The barrel of a paste filler lies in two identical supports, 234 mm apart, and is lifted out upwards for washing. Design the lower half of such a support.

Measured from the barrel's axis:

- Barrel: stainless, 76.1 mm outside.
- Deck: 60 mm below, with 6.6 mm holes for M6 screws from underneath at ±24 mm across. The screws reach 13.4 mm into the support.
- Upper half: a removable cap with 5.5 mm holes at ±44 mm across. Its lower face is 0.5 mm above the axis, and the two halves must not touch when tightened. Its M5 screws reach 11 mm below the axis.
- Load on each support: 589 N along the barrel, and about 300 N up or down from the tipping moment.
- An air cylinder passes 67 mm to one side.
- Wet during washing, at up to 80 °C.

Quantity: 1,000 a year, two for each machine.

Washing means the barrel must lift straight out, so the support is split at the axis and this half is an open cradle. Its top face lies 0.5 mm below the axis. That leaves a 1 mm gap under the cap, so the screws grip the barrel and not each other's block.

I mill it from 6061-T6 and anodise it against wash water. The block is 100 mm wide and 14 mm thick. Two M6 threads, 16 mm deep, enter from below with 4 mm of metal on each side. If the foot alone resists the push, 589 N x 60 mm = 35 Nm gives about 11 MPa over the 100 x 14 mm section.

The threads for the cap are 13 mm deep at ±44 mm, and cut 6.04 mm wide to take M5 wire inserts. They sit midway in the 12 mm of metal beside the barrel, with about 2.8 mm of wall towards it and 3 mm outside. That is what sets the width of 100 mm.

The cradle is bored to 76.3 mm. The barrel's own diameter would leave no room for a barrel slightly over size: at 76.2 mm it would sit on the two upper edges, 1.5 mm too high. I ask the cap's designer for the same 76.3 mm bore, and the barrel's designer for 76.2 mm at most. A 76.1 mm barrel then lies 0.1 mm low, and 0.8 mm of the gap under the cap is left when the screws are tight.

The cap's screws come out at every wash, and would wear M5 threads cut in bare aluminium. That is why they turn in stainless wire inserts, 10 mm long, fitted after anodising. The screws reach right through the inserts, so the tangs are broken off. The screws are stainless too, and go in with food-grade grease so that they don't seize.

CAD program (CadQuery, mm):

```python
"""Saddle, the lower half of the support. The barrel's axis is the z axis, and y points up."""

import cadquery as cq

PITCH = {3: 0.5, 4: 0.7, 5: 0.8, 6: 1, 8: 1.25, 10: 1.5, 12: 1.75}
CENTRE_H = 60  # barrel's axis over the deck
PLATE_T = 14
FEET = (-24, 24)  # screws from the deck
FOOT_THREAD = 16
CRADLE_D = 76.3  # takes barrels of up to 76.2
SADDLE_W = 100
SPLIT = 1
CAP_SCREWS = (-44, 44)
CAP_THREAD = 13
INSERT_OVER = 1.04  # the thread for an M5 wire insert is this much wider than M5


def core_depth(d, depth):
    return depth + 1.6 * PITCH[d]


def tapped(points, d, depth, over=0):
    """A blind thread with its core hole, sunk into the block against the workplane's normal.

    A wire insert needs both wider, by over.
    """
    thread = points.circle((d + over) / 2).extrude(-depth)
    core = points.circle((d + over - PITCH[d]) / 2).extrude(-core_depth(d, depth))
    return thread.union(core)


foot_points = cq.Workplane("XZ", origin=(0, -CENTRE_H, PLATE_T / 2)).pushPoints(
    [(x, 0) for x in FEET]
)
cap_points = cq.Workplane("ZX", origin=(0, -SPLIT / 2, PLATE_T / 2)).pushPoints(
    [(0, x) for x in CAP_SCREWS]
)

saddle = (
    cq.Workplane("XY", origin=(0, -CENTRE_H, 0))
    .box(SADDLE_W, CENTRE_H - SPLIT / 2, PLATE_T, centered=(True, False, False))
    .cut(cq.Workplane("XY").circle(CRADLE_D / 2).extrude(PLATE_T))
    .cut(tapped(foot_points, 6, FOOT_THREAD))
    .cut(tapped(cap_points, 5, CAP_THREAD, INSERT_OVER))
)

result = saddle
```
